A spray head hangs below a drone's rotor on a still member that runs through the rotor's hollow shaft. That member is your part.

Heights are along the axis from the middle of the motor pod, down negative, in mm. Above, the motor mount has a reamed 17 mm bore, open at −38 and 20 mm deep. Two M4 screws come in from opposite sides at −28. The shaft, bored 21 mm, turns round your part from −41 to −122 at up to 2,500 rpm and must never touch it. Below, a two-part stalk closes round it from −142, with a 16 mm bore down to −156, a rib of 15 mm bore from there to −160, and two 4 mm pegs at −149, in line with the screws.

An 8 mm hose and a 3.5 mm lead pass inside. A knock puts 50 N sideways on the head, at −354. The inside gets wet with pesticide. 60,000 a year.

Hose and lead need 11.5 mm side by side, so the bore is 13 mm. Outside, 18 mm leaves 1.5 mm to the turning shaft. With such thin room I want a stiff metal that pesticide leaves alone: cold-drawn 304 tube, sawn to 144 mm, its ends turned.

The knock bends it by only about 0.07 mm at the shaft's far end, so it stays clear.

The top is turned to 17.03 mm for a press fit, up to a shoulder that meets the mount at −38 and sets the height. A 4.1 mm cross hole takes the tips of both screws, so it can neither drop nor turn.

The bottom is turned to 16 mm, with a groove for the stalk's rib, which carries the weight, and a 4 mm cross hole for the pegs, which set the direction. In the knock that hole is the weakest place: 50 N × 205 mm / 148 mm³ = 69 MPa, counting no help from the stalk round it. At the top the bending is greatest at the mount's mouth, where the turned seat bears 50 N × 316 mm / 320 mm³ = 49 MPa. The screws' hole, 10 mm up inside the press fit, bears less. Even soft 304 yields only at about 200 MPa, so all three hold. Tumbling smooths the edges for the hose.

The model, in CadQuery:

```python
"""Support tube. Cold-drawn; stands still inside the lower rotor's shaft"""

import cadquery as cq

MOUNT_FACE = 40
SUPPORT_D, SUPPORT_BORE, SUPPORT_Z = 18, 13, (-164, -20)
SUPPORT_SEAT, SUPPORT_NECK, SUPPORT_SCREW = 17, 16, (14.6, -28)  # its two turned ends; seat and height of its cross screws
STALK_TOP = -142

SUPPORT_GROOVE, SUPPORT_KEY = (-160, -156), (4, -149)  # carry and clock the stalk
SUPPORT_LOCK = (4.1, SUPPORT_SCREW[1])  # takes the tips of the mount's two cross screws


def support_ends():
    """Profiles of the press seat with its shoulder, and of the neck for the stalk."""
    r, seat, neck, (bottom, top) = SUPPORT_D / 2, SUPPORT_SEAT / 2 + 0.015, SUPPORT_NECK / 2, SUPPORT_Z
    return [(seat - 0.4, top), (seat, top - 1), (seat, 2 - MOUNT_FACE), (r, 2 - MOUNT_FACE)], [(neck, bottom), (neck, STALK_TOP + 0.5), (r, STALK_TOP + 2.5)]


seat, neck = support_ends()
tube = (
    cq.Workplane("XZ")
    .polyline([(SUPPORT_BORE / 2, SUPPORT_Z[0]), *neck, *seat[::-1], (SUPPORT_BORE / 2, SUPPORT_Z[1])])
    .close()
    .revolve(360, (0, 0, 0), (0, 1, 0))
)

groove = (
    cq.Workplane("XY", origin=(0, 0, SUPPORT_GROOVE[0]))
    .circle(20 / 2)
    .circle((SUPPORT_NECK - 1) / 2)
    .extrude(SUPPORT_GROOVE[1] - SUPPORT_GROOVE[0])
)
tube = tube.cut(groove)

for d, z in (SUPPORT_KEY, SUPPORT_LOCK):
    tube = tube.cut(cq.Workplane("XZ").center(0, z).circle(d / 2).extrude(SUPPORT_D, both=True))

result = tube
```
